A rubber block takes the load on top of a car jack, and it needs something to sit in that stops it from sliding off or spreading sideways. The block is 51 mm long, 31 mm wide and 14.7 mm high, with its long lower edges rounded to 3.25 mm. Below is a flat steel top, about 47 mm long and 35 mm wide. A pin with a 6.6 mm shank passes down through the centre of everything, and its 10 mm shoulder stands on the part. The load is 22 kN, straight down. Only rubber may touch the car, even when it is squashed by a few millimetres. The user handles the part's edges while placing the jack. We need 100,000 a year, at low cost, fit for damp storage.

A shallow U does this with two bends. I make it 51 mm long from 2.5 mm S355 sheet, with 31 mm between the lips to fit the block. The inside bend radius is 3.25 mm, the same as the block's lower edges, so the rubber lies flat on the floor.

The lips rise 9 mm above the floor. They hold most of the block's height against spreading, and leave 5.7 mm of rubber standing above the steel for when it squashes.

The free corners of the lips are cut off by 4 mm, as they would otherwise be the sharp points that a hand meets. A central 7 mm hole takes the pin with 0.4 mm to spare, and leaves a ring of floor for the shoulder to clamp.

A progressive die pierces, notches, bends and parts it in one pass. Shearing leaves burrs on the edges that the user handles, so the parts are tumbled to take them off; paint follows.

The part in OpenSCAD (millimetres):

```openscad
// Pad seat.

$fn = 96;

SHEET = 2.5;
BEND_R = 3.25;
PAD_L = 51;
PAD_W = 31;
SEAT_W = PAD_W + 2 * SHEET;
SEAT_H = 11.5;
SEAT_CHAMFER = 4;
PAD_HOLE = 7;

eps = 0.01;

// Rectangle standing on the x axis, with its two lower corners rounded
module bend_profile(w, h, r) {
    hull() {
        for (side = [-1, 1])
            translate([side * (w / 2 - r), r])
                circle(r = r);
        translate([-w / 2, r])
            square([w, h - r]);
    }
}

module channel() {
    rotate([90, 0, 90])
        linear_extrude(height = PAD_L, center = true)
            difference() {
                bend_profile(SEAT_W, SEAT_H, BEND_R + SHEET);
                translate([0, SHEET])
                    bend_profile(SEAT_W - 2 * SHEET, SEAT_H - SHEET + eps, BEND_R);
            }
}

// Wedge that chamfers the upper corner of both walls at the +x end
module end_chamfer() {
    rotate([90, 0, 0])
        linear_extrude(height = SEAT_W + 2 * eps, center = true)
            polygon([
                [PAD_L / 2 - SEAT_CHAMFER - eps, SEAT_H + eps],
                [PAD_L / 2 + eps, SEAT_H - SEAT_CHAMFER - eps],
                [PAD_L / 2 + eps, SEAT_H + eps]
            ]);
}

module seat() {
    difference() {
        channel();
        for (m = [0, 1])
            mirror([m, 0, 0])
                end_chamfer();
        translate([0, 0, -eps])
            cylinder(d = PAD_HOLE, h = SHEET + 2 * eps);
    }
}

seat();
```
